- Sits in the slip clutch of a tape roll, between a turning drum and a spring that stands still. The drum's rotation must not reach the spring, or it would turn the setting knob behind it.
- Axle: fixed, M8 with 1.25 pitch, with a flat along the thread 3.2 mm from its axis. With new felt the washer lies at the thread's inner end. Next to it, towards the felt, come a relief 6.2 mm across and 2.5 mm long, and then a 12 mm shoulder.
- Drum: acetal. It offers a flat ring from 12.2 to 50 mm across, at the bottom of a recess.
- Spring: 15 mm outside, wire 1.2. It pushes with 14 N as set and 18 N when tightened.
- The part has to slide along the axle as the brake's felt wears, by up to 1 mm. Then the drum's flange meets the switch that counts its turns.
- Runs dry, at 0 to 40 °C.
- One per instrument, 150 a year.

The washer has to let the drum slip under it and yet stay still itself. A D-shaped hole does that, and a laser cuts it together with the outline from 2 mm stainless sheet. Tumbling takes off the burr, which would score the acetal. Stainless needs no coating that could wear off.

The hole is 8.3 across with its flat 3.35 from the centre. That leaves 0.15 mm round the axle, so the washer slides freely.

Outside it measures 28 mm. It bears on the drum from 12.2 to 28, at a mean radius of 10, and gives the 15 mm spring a full seat.

With friction taken as 0.2, the drum drags on it with 18 x 0.2 x 10 = 36 N mm. The axle's flat is 4.8 wide, so its edge holds that at 2.4 mm from the middle with 15 N. At 2 mm thick the washer spans more than one pitch of the thread, so it can't drop between two crests.

As the felt wears, the washer slides out over the relief. After 1 mm of wear, 1 mm of its thickness is still on the thread. That is less than a pitch, but the thread there still reaches at least 3.9 mm from the axis, well past the hole's flat at 3.35, so the washer stays still. After 2 mm it would lie wholly in the relief and turn with the drum. The felt must therefore be renewed once it has worn by 1 mm, and the switch not set back to gain more.

CAD program (build123d, mm):

```python
"""Thrust washer."""

from build123d import *

UP = (Align.CENTER, Align.CENTER, Align.MIN)
CUT = Mode.SUBTRACT
SHEET = 2
AXLE_FLAT = 3


def block(xs, ys, zs, mode=Mode.ADD, origin=Pos()):
    with Locations(Vector(xs[0], ys[0], zs[0]) - origin.position):
        Box(xs[1] - xs[0], ys[1] - ys[0], zs[1] - zs[0], align=Align.MIN, mode=mode)


def rod(d, low, high, mode=Mode.ADD):
    with Locations((0, 0, low)):
        Cylinder(d / 2, high - low, align=UP, mode=mode)


with BuildPart() as p:
    rod(8.3, 0, SHEET)
    block((AXLE_FLAT + 0.35, 5), (-5, 5), (0, SHEET), CUT)
    hole = p.part
    rod(28, 0, SHEET)
    add(hole, mode=CUT)

result = p.part
```
